- Carries a robot's battery under the chassis and lets it be taken out downwards.
- Datum: chassis top face z = 0, middle of the robot, y to the rear. Floor at z = -105.
- Chassis underside at z = -4, with tapped M4 holes at x = ±73, y = -155, -70, 140 and 240.
- Two straps over the battery are screwed to the chassis from above. Their M4 screws end flush with its underside at x = ±71, y = -110 and 115; keep the tray clear of them.
- Battery: 110 x 310 x 80 mm, 5 kg, centred at y = 20, underside at z = -36. It rests on two foam pads, 96 x 28 mm and 2 mm thick as squeezed, at y = -110 and 115. Allow 3 g, 147 N.
- Foam 4 mm thick fills each side of the battery.
- Two stops, bent from 2 mm sheet, hold the battery's ends through 4 mm of foam. They are separate parts, spot welded to the tray's floor before it is coated, with their faces at y = -139 and 179.
- Motor leads hang beside the tray from x = 62 outwards, between y = 0 and 95. The tray must pass them on its way down.
- The rear panel's inner face is at y = 268.8 and closes the rear end.
- Floor splashes. 1,000 a year.

This is a long open trough, so I fold it from one 2 mm sheet. Battery and side foam need 118 mm inside, which makes 122 mm outside and just clears the motor leads. The floor's underside is at z = -40, 65 mm above the ground.

The battery's middle lies nearer the rear pad, which brings 147 x 130 / 225 = 85 N at 3 g; the front one brings 62 N. Counting only a strip as wide as the rear pad, that is 1.5 N m on 28 x 2 mm, or 80 MPa, which mild sheet carries.

Flanges on both sides reach x = ±80 and take eight M4 screws through 4.8 mm holes. Four 6 mm holes clear the ends of the strap screws. Between y = -20 and 105 the flanges are cut away, because they would catch the motor leads as the tray comes down. A front wall is folded up. The rear stays open, 0.8 mm short of the panel. The tray is powder coated against splashes.

The model, in FreeCAD:

```python
"""Keel tray. Carries the battery under the chassis; eight screws let both down."""

import FreeCAD as App
import Part
from FreeCAD import Vector

HALF_L = 270
SKIN = 1.2
SHEET = 2
SLAB = 4
EDGE_BREAK = 0.2  # brushed onto the cut edges of sheets and tubes that hands meet and that are too large to tumble
BEND_RELIEF = 0.5  # flat between a bend and the cut edge beside it
INNER_L = HALF_L - SKIN
KEEL_W, KEEL_FRONT, KEEL_Z = 61, -170, -40
KEEL_NOTCH = (-20, 105)  # lets the keel down past the motor leads
STRAP_YS, STRAP_X = (-110, 115), 71
KEEL_SCREWS = [(s * 73, y) for s in (-1, 1) for y in (-155, -70, 140, 240)]
STRAP_SCREWS = [(s * STRAP_X, y) for y in STRAP_YS for s in (-1, 1)]


def holes(z, spots, d, depth):
    """Pins of diameter d to cut away, upward from z."""
    return [Part.makeCylinder(d / 2, depth, Vector(x, y, z)) for x, y in spots]


def folded(line, t, run):
    """Sheet with square bends, extruded along run. line is one face of it; the metal lies to the left of line, seen against run. The inside radius is t."""
    normal = Vector(run).normalize()
    ways = [(b - a).normalize() for a, b in zip(line, line[1:])]
    lefts = [normal.cross(w) for w in ways]
    shifts = [lefts[0], *(a + b for a, b in zip(lefts, lefts[1:])), lefts[-1]]
    others = [p + s * t for p, s in zip(line, shifts)]
    sheet = Part.Face(Part.makePolygon([*line, *others[::-1], line[0]])).extrude(run)

    inside, outside = [], []
    for k in range(1, len(line) - 1):
        left_turn = ways[k - 1].cross(ways[k]).dot(normal) > 0
        inside.append(others[k] if left_turn else line[k])
        outside.append(line[k] if left_turn else others[k])
    for corners, r in ((inside, t), (outside, 2 * t)):
        middles = [corner + run * 0.5 for corner in corners]
        bends = [e for e in sheet.Edges if any(e.CenterOfMass.distanceToPoint(m) < 0.01 for m in middles)]
        sheet = sheet.makeFillet(r, bends)
    return sheet


def break_edges(sheet, t, size, least_hole=10, seams=()):
    """The cut edges on both faces of a sheet t thick; weld seams, and smaller holes for screws and clinch parts, stay square. Size 0 leaves the piece as cut."""
    if not size:
        return sheet
    cut, skin = [], []
    for face in sheet.Faces:
        is_cut = 2 * face.Area < t * sum(e.Length for e in face.Edges)
        (cut if is_cut else skin).extend(face.Edges)
    edges = [
        e for e in cut
        if any(e.isSame(other) for other in skin)
        and not any(e.isSame(seam) for seam in seams)
        and not (e.isClosed() and 2 * e.Curve.Radius < least_hole)
    ]
    return sheet.makeChamfer(size, edges)


under, start, end = -SLAB - SHEET, KEEL_FRONT + 2 * SHEET + BEND_RELIEF, INNER_L - 0.8

trough_line = [(-80, under), (-KEEL_W, under), (-KEEL_W, KEEL_Z), (KEEL_W, KEEL_Z), (KEEL_W, under), (80, under)]
trough = folded([Vector(x, end, z) for x, z in trough_line], SHEET, Vector(0, start - end, 0))

front_line = [(KEEL_FRONT, under), (KEEL_FRONT, KEEL_Z), (start + 5, KEEL_Z)]
front = folded([Vector(6 - KEEL_W, y, z) for y, z in front_line], SHEET, Vector(2 * KEEL_W - 12, 0, 0))

tray = trough.fuse(front).removeSplitter()

notch = Part.makeBox(162, KEEL_NOTCH[1] - KEEL_NOTCH[0], 3 * SHEET - under, Vector(-81, KEEL_NOTCH[0], under - 3 * SHEET))
tray = tray.cut(notch)
for pin in holes(under, KEEL_SCREWS, 4.8, SHEET) + holes(under, STRAP_SCREWS, 6, SHEET):
    tray = tray.cut(pin)

result = break_edges(tray, SHEET, EDGE_BREAK)
Part.show(result)
```
